- Plastic parts slide into a clamp's tray below a steel flange. This piece keeps the flange from scratching them.
- Datum: the rear face of the tray's web, at mid-length; y toward the work.
- Flange: 250 long and 5 thick, ending at y = 50, its flat underside starting at y = 10. Two 5.5 mm holes, 90 apart at y = 28, take M5 × 12 screws from above.
- Pressing pad: its face is at y = 14, and its top edge stands 5 below the flange.
- Work: up to 105 high and 40 deep from the pad's face. The opposite flange is 130 below.
- Load: light rubbing, and work of up to 5 kg knocking against it.
- No metal may stand below the sliding face.
- 20 a year; dry.

Acetal slides well, does not scratch plastic parts, and mills cleanly from sheet. A block 240 × 46 × 10 mm leaves 120 below it for work of 105.

It starts at y = 15, 1 mm clear of the pad, and ends at y = 61. That is 47 from the pad's face and 11 beyond the flange, so entering work meets plastic before steel.

Threads cut in acetal would strip after a few changes, so two 8 mm holes take headed brass M5 inserts from below. A counterbore of 11.5 × 1.2 sinks each head level with the sliding face. The insert is as long as the liner is thick: the screw pulls brass against the flange instead of squeezing plastic, and the head carries the liner. The holes lie 13 from the pad-side edge, in line with the flange's.

The part in build123d (millimetres):

```python
"""Side liner. The origin is the middle of its sliding face, at y = 38 from the brief's datum; z points up to the flange."""

from build123d import *

SHEET = 5
LINER_SCREW_SPAN, LINER_SCREW_AT = 90, 28
JAW_CORNER = 1
BACKING = 5
PAD = 4
JAW_FACE = SHEET + BACKING + PAD
TRAY_DEPTH = 47  # from the pad's face to the liner's edge
LINER_LENGTH = 240
LINER_GAP = 1  # to the pad
LINER_WIDTH = TRAY_DEPTH - LINER_GAP
LINER_Y = JAW_FACE + LINER_GAP + LINER_WIDTH / 2
LINER_THICK = 10  # leaves 120 over the lower flange
INSERT_D = 8
INSERT_HEAD = 1.2
INSERT_HEAD_BORE = 11.5
LINER_HOLE_Y = LINER_SCREW_AT - LINER_Y

with BuildPart() as liner:
    with BuildSketch():
        RectangleRounded(LINER_LENGTH, LINER_WIDTH, JAW_CORNER)
    extrude(amount=LINER_THICK)
    with Locations(Location((0, LINER_HOLE_Y, 0), (180, 0, 0))):
        with GridLocations(LINER_SCREW_SPAN, 0, 2, 1):
            CounterBoreHole(INSERT_D / 2, INSERT_HEAD_BORE / 2, INSERT_HEAD)

result = liner.part
```
